Both ends of a moving 42 x 42 mm beam need a block for the drive belt's clamp and the tool or an end plate. From the beam's axis, x to the right as you face either end and z up, the beam's end offers an M12 thread at the centre, M5 threads at (±15, −15) and 4 mm dowels at (−10, −10) and (10, 10). The clamp's plate, up to 32 mm long with 6 mm of travel, lies at z = 27, held by M3 screws at x = ±24, 15 mm apart; its jaw, 35.5 mm wide, hangs 9 mm below and may rest on two 4 mm dowels at x = ±8. The belt pulls inward with 1,665 N at z = 26, a tool outward with 780 N. The outer face takes M5 screws on 50 x 28 mm and 5 mm dowels at x = ±25, centred at z = 3. M4 buffers face the beam at (±26, 19). 800 a year.

The belt pulls above the beam's top edge, so the block wants to tip. The moment about that edge is 1,665 × 5 = 8.3 N m, and the tool adds 780 × 18 = 14 N m. The M12 screw, 21 mm below the edge, holds both with 1.1 kN. The two M5 screws near the bottom help.

I mill the block from 6061 bar and anodise it: 62 wide, 48 high and 40 mm long. The length holds the 32 mm clamp plate plus its 6 mm of travel. The width leaves 6 mm outside the tool's screw centres.

A channel 36 mm wide and 10 mm deep gives the jaw 0.25 mm on each side and 1 mm below. All beam screws sink below the outer face, so a tool lies flat on it. The two beam dowels sit on a diagonal, in slip-fit holes.

One piece serves both ends; where the clamp slides, the jaw's dowel holes stay empty. Each side also has two M5 threads, 25 mm apart.

The part in FreeCAD (millimetres):

```python
"""End block. The tool face looks toward -y, the beam butts on +y. z = 0 is the underside, 21 mm below the beam's axis."""

import FreeCAD as App
import Part
from FreeCAD import Vector

PITCH = {3: 0.5, 4: 0.7, 5: 0.8, 8: 1, 12: 1.75}  # M8 is a fine thread
CLEARANCE = {3: 3.4, 4: 4.5, 5: 5.5, 8: 9, 12: 13.5}
COUNTERBORE = {3: 6.5, 4: 8, 5: 9.5, 8: 14, 12: 20}
SINK = {3: 3.3, 4: 4.5, 5: 5.5, 8: 8.5, 12: 13}  # depth of the counterbore
MOUTH = 1.2  # a tapped hole is chamfered to this many diameters
RUN_OUT = 2  # pitches of drilled hole under a blind thread
REAM_STOCK, REAM_RUN_OUT = 0.2, 1
EDGE = 0.4  # broken edges
TIGHT, EASY = 0.02, 0.02  # interference of a press fit, play of a slip fit
DOWEL, DOWEL_L = 4, 10
DOWEL_IN = 6  # so much of a dowel is pressed in
BEAM = 42
BEAM_L = 760
PORT = 15  # screw ports in the corners, from the beam's axis
BEAM_DOWEL_AT = 10  # two dowels on a diagonal locate each end block
BLOCK_W, BLOCK_L, BLOCK_H = 62, 40, 48
CHANNEL_W, CHANNEL_DEEP = 36, 10
PORT_SINK = 10
TOOL_X, TOOL_ROWS, TOOL_THREAD = 25, 28, 8.5  # tool face: four M5
TOOL_PIN = 5
SIDE_HOLE_Z, SIDE_HOLE_PITCH, SIDE_THREAD = 9, 25, 8
BUFFER_X = 26
BUFFER_Z = 40
BUFFER_THREAD = 6.5
CLAMP_SCREW_X, CLAMP_SCREW_Y, CLAMP_THREAD = 24, 7.5, 6.5
JAW_DOWEL_X = 8
X, Y, Z = Vector(1, 0, 0), Vector(0, 1, 0), Vector(0, 0, 1)
BOTH = (-1, 1)


def corners(x, y, z):
    return [(i * x, j * y, z) for i in BOTH for j in BOTH]


BEAM_DOWELS = {s: [(-s * i * BEAM_DOWEL_AT, s * BEAM_L / 2, i * BEAM_DOWEL_AT) for i in BOTH] for s in BOTH}
BLOCK_DOWELS = [(x, BLOCK_L / 2, BEAM / 2 + z) for x, _, z in BEAM_DOWELS[-1]]
BLOCK_JAW_DOWELS = [(s * JAW_DOWEL_X, 0, BLOCK_H - CHANNEL_DEEP) for s in BOTH]
BLOCK_CORE = (0, -BLOCK_L / 2, BEAM / 2)
BLOCK_PORTS = [(s * PORT, -BLOCK_L / 2, BEAM / 2 - PORT) for s in BOTH]
BLOCK_TOOL_HOLES = [(x, -BLOCK_L / 2, BLOCK_H / 2 + z) for x, z, _ in corners(TOOL_X, TOOL_ROWS / 2, 0)]
BLOCK_TOOL_PINS = [(s * TOOL_X, -BLOCK_L / 2, BLOCK_H / 2) for s in BOTH]
BLOCK_SIDE_HOLES = {s: [(s * BLOCK_W / 2, 0, SIDE_HOLE_Z + k * SIDE_HOLE_PITCH) for k in (0, 1)] for s in BOTH}
BLOCK_CLAMP_HOLES = corners(CLAMP_SCREW_X, CLAMP_SCREW_Y, BLOCK_H)
BLOCK_BUFFERS = [(s * BUFFER_X, BLOCK_L / 2, BUFFER_Z) for s in BOTH]


def tap_drill(d):
    return round(d - PITCH[d], 1)


def blind_hole(point, normal, radius, depth, mouth, drill, drill_depth):
    """A hole with a 90 degree mouth and a narrower drilled end, sunk against the face's normal."""
    start, down = Vector(*point), -normal
    hole = Part.makeCylinder(radius, depth, start, down)
    return hole.fuse([
        Part.makeCone(mouth, 0, mouth, start, down),
        Part.makeCylinder(drill, drill_depth, start, down),
    ])


def tapped_hole(point, normal, d, depth):
    return blind_hole(point, normal, d / 2, depth, MOUTH * d / 2, tap_drill(d) / 2, depth + RUN_OUT * PITCH[d])


def reamed_hole(point, normal, d, depth):
    return blind_hole(point, normal, d / 2, depth, d / 2 + EDGE, (round(d) - REAM_STOCK) / 2, depth + REAM_RUN_OUT)


def screw_seat(point, normal, d, through, sink=None):
    start, down = Vector(*point), -normal
    hole = Part.makeCylinder(CLEARANCE[d] / 2, through, start, down)
    return hole.fuse(Part.makeCylinder(COUNTERBORE[d] / 2, sink or SINK[d], start, down))


block = Part.makeBox(BLOCK_W, BLOCK_L, BLOCK_H, Vector(-BLOCK_W / 2, -BLOCK_L / 2, 0))
# the outlines of both end faces and the two long edges on top
rims = [
    e for e in block.Edges
    if abs(e.CenterOfMass.y) > BLOCK_L / 2 - 0.01 or e.CenterOfMass.z > BLOCK_H - 0.01
]
block = block.makeChamfer(EDGE, rims)
block = block.cut(
    Part.makeBox(CHANNEL_W, BLOCK_L, 2 * CHANNEL_DEEP, Vector(-CHANNEL_W / 2, -BLOCK_L / 2, BLOCK_H - CHANNEL_DEEP))
)

holes = [screw_seat(BLOCK_CORE, -Y, 12, BLOCK_L)]
holes += [screw_seat(p, -Y, 5, BLOCK_L, PORT_SINK) for p in BLOCK_PORTS]
holes += [tapped_hole(p, -Y, 5, TOOL_THREAD) for p in BLOCK_TOOL_HOLES]
holes += [reamed_hole(p, -Y, TOOL_PIN - TIGHT, DOWEL_IN) for p in BLOCK_TOOL_PINS]
for side, points in BLOCK_SIDE_HOLES.items():
    holes += [tapped_hole(p, X * side, 5, SIDE_THREAD) for p in points]
holes += [tapped_hole(p, Z, 3, CLAMP_THREAD) for p in BLOCK_CLAMP_HOLES]
holes += [tapped_hole(p, Y, 4, BUFFER_THREAD) for p in BLOCK_BUFFERS]
holes += [reamed_hole(p, Y, DOWEL + EASY, DOWEL_L / 2) for p in BLOCK_DOWELS]
# empty at the far end, where the jaw slides
holes += [reamed_hole(p, Z, DOWEL - TIGHT, DOWEL_IN) for p in BLOCK_JAW_DOWELS]

result = block.cut(holes)
Part.show(result)
```
